Please design the plate on which work fixtures are mounted in a soldering machine. It rides at up to 500 mm/s on a saddle with two risers. From the plate's centre, the risers' inner faces are at x ±64.5, their outer faces at ±76.5 and their ends at y ±62; M5 threads wait at x ±70.5, y ±42. The fixture measures 204 × 140 mm and lies flat on top. Its M4 screws come down at (±47, 63) and (94, ±21), and reach 8 mm below its underside. Users also shift fixtures to the left, by one or two steps of 23.5 mm. The machine has two such plates side by side; a tip cleaner, taller than the fixture, stands 131 mm to the left of the left plate's centre. The work on the fixture weighs up to 8 kg. A cover passes 5 mm under the risers' tops, so nothing may hang down. There is room for 240 × 160 mm. We build 600 a year.

The top must be flat and clear, and must take fixtures in several positions. I make it the fixture's size, 204 × 140 mm, from 10 mm plate in 6061-T6, milled on both sides and anodised.

A grid of 9 × 4 M4 threads, 23.5 mm apart in x and 42 mm in y, meets all four fixture screws, also after one or two steps to the left. The threads go right through, so chips and flux can be cleared, except from the four that end on the risers. With 8 mm of screw in 10 mm of plate, nothing reaches the cover below.

On the left table the second step fits the threads but not the machine: the fixture's edge then lies 102 + 47 = 149 mm from the centre, and runs 18 mm into the tip cleaner. One step leaves 5.5 mm. The manual and a label at that table must limit it to one step before the machine is used.

Four countersunk M5 screws hold the plate to the risers, with heads flush with the surface. They sit midway between rows of the grid, so they cost no threads.

Between the risers, 80 N bends the plate only 80 × 129³ / (48 × 69,000 × 11,667) = 0.004 mm. The threads, not the load, decide the thickness.

CAD program (FreeCAD, mm):

```python
"""Table."""

import FreeCAD as App
import Part
from FreeCAD import Vector

Z = Vector(0, 0, 1)


def grid(xs, ys, z):
    """Every point that the given values make, at height z."""
    return [Vector(x, y, z) for x in xs for y in ys]


def both(half, middle=0):
    return [middle - half, middle + half]


def row(count, pitch, middle=0):
    return [middle + (i - (count - 1) / 2) * pitch for i in range(count)]


CLEARANCE = {3: 3.4, 4: 4.5, 5: 5.5, 6: 6.6, 8: 9}
FLAT_HEAD = 2.24  # ISO 10642: head over thread diameter
COVER_W = 125
SADDLE_GAP = 2
CHEEK_W = 12
TABLE_W, TABLE_D, TABLE_T = 204, 140, 10
TABLE_PITCH = (23.5, 42)  # M4 grid
TABLE_SCREWS = grid(both(COVER_W / 2 + SADDLE_GAP + CHEEK_W / 2), both(TABLE_PITCH[1]), TABLE_T)


def tap_through(points, way, m, depth):
    return [Part.makeCylinder(m / 2, depth, p, way) for p in points]


def countersink(points, way, m, depth):
    head, hole = FLAT_HEAD * m / 2, CLEARANCE[m] / 2
    sink = head - hole
    tools = []
    for p in points:
        cone = Part.makeCone(head, hole, sink, p, way)
        shank = Part.makeCylinder(hole, depth - sink, p + way * sink, way)
        tools.append(cone.fuse(shank))
    return tools


table = Part.makeBox(TABLE_W, TABLE_D, TABLE_T, Vector(-TABLE_W / 2, -TABLE_D / 2, 0))
table = table.makeFillet(2, [e for e in table.Edges if e.BoundBox.ZLength > TABLE_T / 2])
table = table.cut(tap_through(grid(row(9, TABLE_PITCH[0]), row(4, TABLE_PITCH[1]), 0), Z, 4, TABLE_T))
table = table.cut(countersink(TABLE_SCREWS, Vector(0, 0, -1), 5, TABLE_T))

result = table
Part.show(result)
```
